- Carries the thrust of a 50 mm air piston to a fork that turns a clamp lever.
- Datum: the shoulder that the piston set is clamped against; forward is positive.
- Behind it: a stack 19 long with 14 mm bores, then a nut with a 14 bore 5 deep and M12 x 1.25 behind that, tightened with 25 N m.
- In front: a cushion sleeve with a 20 bore, then a bush and seal for 20 f8.
- Fork: seats on a shoulder at 165.8, with a 20 H7 pilot 8.3 deep behind it and M16 x 1.5 ahead, 35 N m. Its thread ends 17.7 past the shoulder, open to the front.
- Lever pin at 203.5. At 10 bar: 1,963 N along the rod, with 694 N across when the bush's centre is at 111.6 (rod in), or 395 N when it is at 36.6 (rod out).
- Weld spatter; the seal is replaced over the front end.
- Needed: 5,000 a year.

Bending governs. With the rod out, 395 N acts 166.9 ahead of the bush: 65.9 N m on a 20 mm section is 84 MPa. C45 carries that, and hard chrome on the ground surface resists spatter. The rod is ground to 19.92, so the plated size falls in f8.

The front neck bends hardest. It is 13.7 across and sees 694 × 37.7 / 252 mm³ = 104 MPa without help from the fork's pilot. Both shoulders therefore run into reliefs with R1.5 corners.

The full diameter continues to the piston's shoulder, so the cushion sleeve has a proper seat. Spanner flats would have edges for a new seal to pass. An 8 mm hexagon socket in the front end holds the rod against both torques, and it stops 5 short of the neck's relief. The front edge tapers to 19.2 to spare a new seal.

CAD program (CadQuery, mm):

```python
"""Rod. Z runs forward from its rear end; the brief's datum, the piston set's shoulder, is at STUB_L, 39.15."""

import math
import cadquery as cq

LENGTH = 270
ROD_D = 20
LEAD = 0.5  # lead-in chamfers
BREAK = 0.2  # broken edges
SLIP = 0.04  # clearance of located and running fits, off the shaft
CHROME = 0.02
ROD_GROUND = ROD_D - SLIP - 2 * CHROME  # 20 f8 once it is plated
REAR_L = 28.5
PISTON_L = 18
BUMPER_T = 3
BUMPER_RECESS = 2
PLUG_FOOT = 5
RELIEF_R, RELIEF_L = 1.5, 4  # both shoulders run into a rounded relief
STUB_D, STUB_RELIEF_D = 14, 13.4
NUT_THREAD, NUT_PITCH, NUT_THREAD_L = 12, 1.25, 13.5  # the cushion nut takes 25 N m
NUT_RELIEF_D, NUT_RELIEF_L, STUB_LEAD = 10.1, 2.65, 1.5
END_THREAD, END_PITCH = 16, 1.5  # M16 x 1.5, the rod end of clamp cylinders; the clevis takes 35 N m
END_L, NECK_D = 17.5, 13.7
ROD_KEY, ROD_KEY_DEPTH, ROD_KEY_ROOM = 8, 7, 8.5  # a hexagon key, put in between the clevis's cheeks, holds the rod against both torques
SEAL_LEAD, SEAL_LEAD_D = 1.3, 19.2  # eases the rod through its scraper and seal
CENTRE_D, KEY_CENTRE_D = 3.2, 10
NUT_PILOT = 4
EYE_Z, EYE_R = 46, 16
HUB_SEAT_L = 8.3  # the full rod is the clevis's pilot, 20 H7/f8
PISTON_AT = REAR_L + BUMPER_T - BUMPER_RECESS
REAR_PLUG_AT = PISTON_AT + BUMPER_RECESS
FRONT_PLUG_AT = PISTON_AT + PISTON_L - BUMPER_RECESS
ROD_AT = REAR_PLUG_AT - NUT_PILOT - NUT_RELIEF_L - NUT_THREAD_L
CLEVIS_AT = LENGTH - EYE_R - EYE_Z
STUB_L = FRONT_PLUG_AT + PLUG_FOOT - ROD_AT
ROD_SHOULDER = CLEVIS_AT + HUB_SEAT_L - ROD_AT
ROD_L = ROD_SHOULDER + END_L


def tan(degrees):
    return math.tan(math.radians(degrees))


def half_section(*points):
    """Half of a round piece's section, from (diameter, z) corners."""
    return cq.Workplane("XZ").polyline([(d / 2, z) for d, z in points]).close()


def groove(root, outside, z, width):
    """Section of a plain groove that starts at z."""
    return half_section((root, z), (outside, z), (outside, z + width), (root, z + width))


ROD_STUB = [
    (NUT_THREAD - 1.4 * NUT_PITCH, 0), (NUT_THREAD, 0.7 * NUT_PITCH), (NUT_THREAD, NUT_THREAD_L + NUT_RELIEF_L),
    (STUB_D - SLIP - 2 * LEAD, NUT_THREAD_L + NUT_RELIEF_L), (STUB_D - SLIP, NUT_THREAD_L + NUT_RELIEF_L + STUB_LEAD), (STUB_D - SLIP, STUB_L - RELIEF_R),
    (STUB_RELIEF_D + 2 * RELIEF_R, STUB_L), (ROD_GROUND - 2 * BREAK, STUB_L), (ROD_GROUND, STUB_L + BREAK),
]
ROD_END = [
    (ROD_GROUND, ROD_SHOULDER - SEAL_LEAD), (SEAL_LEAD_D, ROD_SHOULDER), (NECK_D + 2 * RELIEF_R, ROD_SHOULDER),
    (END_THREAD, ROD_SHOULDER + RELIEF_R), (END_THREAD, ROD_L - 0.7 * END_PITCH), (END_THREAD - 1.4 * END_PITCH, ROD_L),
]
ROD_RELIEFS = [(STUB_RELIEF_D, STUB_L - RELIEF_L), (NECK_D, ROD_SHOULDER)]

socket = [(KEY_CENTRE_D, ROD_L), (ROD_KEY, ROD_L - (KEY_CENTRE_D - ROD_KEY) / 2 / tan(30)), (ROD_KEY, ROD_L - ROD_KEY_ROOM), (0, ROD_L - ROD_KEY_ROOM)]
rod = half_section((0, CENTRE_D / 2 / tan(30)), (CENTRE_D, 0), *ROD_STUB, *ROD_END, *socket).revolve(360, (0, 0, 0), (0, 1, 0))
rod = rod.cut(groove(NUT_RELIEF_D, ROD_D, NUT_THREAD_L, NUT_RELIEF_L).revolve(360, (0, 0, 0), (0, 1, 0)))

relief = cq.Sketch().rect(ROD_D, RELIEF_L).vertices().fillet(RELIEF_R).reset()
rod = rod.cut(
    cq.Workplane("XZ")
    .pushPoints([((root + ROD_D) / 2, z + RELIEF_L / 2) for root, z in ROD_RELIEFS])
    .placeSketch(relief)
    .revolve(360, (0, 0, 0), (0, 1, 0))
)

rod = rod.cut(
    cq.Workplane("XY", origin=(0, 0, ROD_L))
    .polygon(6, ROD_KEY + 2 * SLIP, circumscribed=True)
    .extrude(-ROD_KEY_DEPTH)
    .rotate((0, 0, 0), (0, 0, 1), 30)
)

result = rod
```
